This shaft carries one steering fin through the wall of a pressure hull; 160 a year. Radii are measured from the hull's axis.

From inside outward it meets:

- a yoke and gear sector, bored 8.5 mm, from 26 to 41.3; an M4 screw comes through the yoke at 31.25, square to the shaft
- an O-ring of 2.4 mm cord in a 14 mm bore, from 49.8 to 53; the shaft goes in from outside, through the ring
- a plastic bush, bored 10.08 mm, from 53 to 60.5
- a 1 mm thrust washer, 16 mm outside, on the bush
- the fin, at the shaft 12.6 mm thick at 65 and 9.8 mm at 110, which needs at least 1.2 mm of its own wall over the shaft.

A plate will be welded along the shaft from 67 to 97 to turn the fin. Loads are 3.4 N m of torque, the drive's peak when this fin alone of its pair is blocked, and 20 N sideways at 103. Sea water outside, 1.0 MPa.

A sealing surface in sea water, with a weld beside it, points to 316 stainless. The shaft is turned from both ends, and its cross holes are drilled in a jig.

The journal is 9.98 mm, held to js7 and Ra 0.4 where the ring and bush run. Inboard it steps down to 8.48 mm. The squeezed ring is about 9.2 mm inside, so the end with its threaded cross hole passes without touching it if held within 0.36 mm of the middle. The bush lets it stray 0.8 mm, so the hole's edges, which are drawn sharp, must be rounded at both ends and the ring greased before the shaft goes in. That M4 hole takes the yoke's screw. At 3.4 N m the screw sees at most about 800 N in shear, or 91 MPa.

A collar 2 mm thick and 15.875 mm wide rests on the thrust washer with 0.1 mm of play.

Beyond the collar the shaft tapers from 9.6 to 6 mm at radius 106, because the fin thins too. Side load bends the journal by 20 x 43 / 98 = 9 MPa, and the thinner inner end by up to 20 x 43 / 60 = 14 MPa. A 3 mm cross hole at radius 101 allows a pin to keep the fin on.

The part in FreeCAD (millimetres):

```python
"""Fin shaft."""

import FreeCAD as App
import Part
from FreeCAD import Vector

EDGE = 0.4  # broken edge of the outer end
LEAD, LEAD_RISE = 1.5, 0.55  # 20 degree lead-in on the inner end
FIN_PIN_R = 101
FIN_SHAFT_D, FIN_STOCK_D, FIN_SHAFT_R, COLLAR_D, COLLAR_R = 10, (9.6, 6), (26.5, 106), 15.875, (61.6, 63.6)
FIN_END_D, FIN_END_R = 8.5, (42, 45)  # the cross-drilled end is thinner than the squeezed O-ring's opening
YOKE_SCREW_R = 31.25


def turn(outside):
    """Revolves an outline about X."""
    points = [(outside[0][0], 0), *outside, (outside[-1][0], 0)]
    ring = [Vector(x, r, 0) for x, r in [*points, points[0]]]
    return Part.Face(Part.makePolygon(ring)).revolve(Vector(0, 0, 0), Vector(1, 0, 0), 360)


def stock_r(z):
    """The tapered end of a fin shaft."""
    return (FIN_STOCK_D[0] + (FIN_STOCK_D[1] - FIN_STOCK_D[0]) * (z - COLLAR_R[1]) / (FIN_SHAFT_R[1] - COLLAR_R[1])) / 2


FIN_SHAFT_OUTSIDE = [(FIN_SHAFT_R[0], FIN_END_D / 2 - LEAD_RISE), (FIN_SHAFT_R[0] + LEAD, FIN_END_D / 2 - 0.01), (FIN_END_R[0], FIN_END_D / 2 - 0.01), (FIN_END_R[1], FIN_SHAFT_D / 2 - 0.01),
                     (COLLAR_R[0], FIN_SHAFT_D / 2 - 0.01), (COLLAR_R[0], COLLAR_D / 2), (COLLAR_R[1], COLLAR_D / 2),
                     (COLLAR_R[1], FIN_STOCK_D[0] / 2),
                     (FIN_SHAFT_R[1] - EDGE, stock_r(FIN_SHAFT_R[1] - EDGE)), (FIN_SHAFT_R[1], stock_r(FIN_SHAFT_R[1] - EDGE) - EDGE)]

# M4 thread for the yoke screw, and the hole for the fin pin, both right through
FIN_SHAFT_HOLES = [Part.makeCylinder(4 / 2, COLLAR_D, Vector(YOKE_SCREW_R, 0, -COLLAR_D / 2), Vector(0, 0, 1)),
                   Part.makeCylinder(3 / 2, COLLAR_D, Vector(FIN_PIN_R, -COLLAR_D / 2, 0), Vector(0, 1, 0))]

result = turn(FIN_SHAFT_OUTSIDE).cut(FIN_SHAFT_HOLES)
Part.show(result)
```
